- Covers one flank of a robot's base: wheels, battery and wiring. It comes off for every battery change.
- Datum: the front axle for lengths (rearward positive), the floor for heights.
- Nose cover ends at −145 mm, tail cover begins at 835. Keep an even seam of 1 to 2 mm.
- Eight M5 threads in brackets, at −123, 130, 560 and 813 mm, each at heights of 142 and 172 mm. The brackets' faces are flat and in one plane, 251 mm from the robot's centre line.
- A safety scanner and its hood stick out through this cover: 82 mm wide, centred at 211 mm, from 150 to 188 mm high. Its beam runs along the outside at 160 mm and must meet nothing.
- Room: from 25 to 214 mm above the floor.
- Knocks from shoes, mop water. Used on both sides of the robot, so 400 a year.

All four brackets lie in one plane, so nothing calls for a shaped cover. I cut it flat from 4 mm white ABS sheet on a CNC router, with no tool to pay for. A laser would scorch the edges, and ABS gives off hydrogen cyanide as it burns. The layout has no hand, so one piece fits both flanks.

It is 977 mm long, which leaves 1.5 mm at each end, and 181 high, from 30 to 211 mm above the floor. The window is 86 × 46 mm, centred at 170 mm: 2 mm beside the hood, 3 below the scanner and 5 above the hood. Its corners have 5 mm radii against cracking.

The holes are 5.5 mm for M5 button heads. These are 9.5 mm across, so the two rows end at 147 and begin again at 167, and the beam at 160 passes between them.

The weak spot is the lower edge. It hangs 112 mm below the screws, with 430 mm between the middle pairs, so a kick will flex it.

The model, in FreeCAD:

```python
"""Side skirt. x runs rearward from a point 95 mm behind the front axle, y up from the floor, and z through the sheet."""

import FreeCAD as App
import Part
from FreeCAD import Vector

SIDES = (1, -1)
WALL = 4
STEEL = 3
CLEAR = {3: 3.4, 4: 4.5, 5: 5.5, 6: 6.6, 8: 9}
SEAM_GAP = 1.5
WINDOW_R = 5
BASE_LOW = 30
BASE_TOP = 211
NOSE_BACK = -240
TAIL_FRONT = 740
SKIRT_SCREW_Z = (142, 172)
BRACKET_REACH = 18
AXLE_Y = (-95, 595)
ARCH_OUT = 144
ARCH_IN = 112
FLANK_Y = 116
FLANK_WINDOW_Z = 170
FLANK_WINDOW = (86, 46)
SKIRT_SCREW_Y = [y + e * (wall + BRACKET_REACH) for y, e in zip(AXLE_Y, SIDES) for wall in (STEEL - ARCH_OUT, ARCH_IN)]


def rounded_plate(length, width, height, radius, corner):
    """A box from its low corner, with its upright edges rounded."""
    box = Part.makeBox(length, width, height, corner)
    upright = [e for e in box.Edges if e.BoundBox.ZLength > height / 2]
    return box.makeFillet(radius, upright)


skirt = rounded_plate(
    TAIL_FRONT - NOSE_BACK - 2 * SEAM_GAP, BASE_TOP - BASE_LOW, WALL, 2, Vector(NOSE_BACK + SEAM_GAP, BASE_LOW, 0)
)
cutters = [
    Part.makeCylinder(CLEAR[5] / 2, WALL + 2, Vector(y, z, -1)) for y in SKIRT_SCREW_Y for z in SKIRT_SCREW_Z
]
# the flank's safety scanner looks out here
cutters.append(
    rounded_plate(
        FLANK_WINDOW[0],
        FLANK_WINDOW[1],
        WALL + 2,
        WINDOW_R,
        Vector(FLANK_Y - FLANK_WINDOW[0] / 2, FLANK_WINDOW_Z - FLANK_WINDOW[1] / 2, -1),
    )
)
skirt = skirt.cut(cutters)

result = skirt
Part.show(result)
```
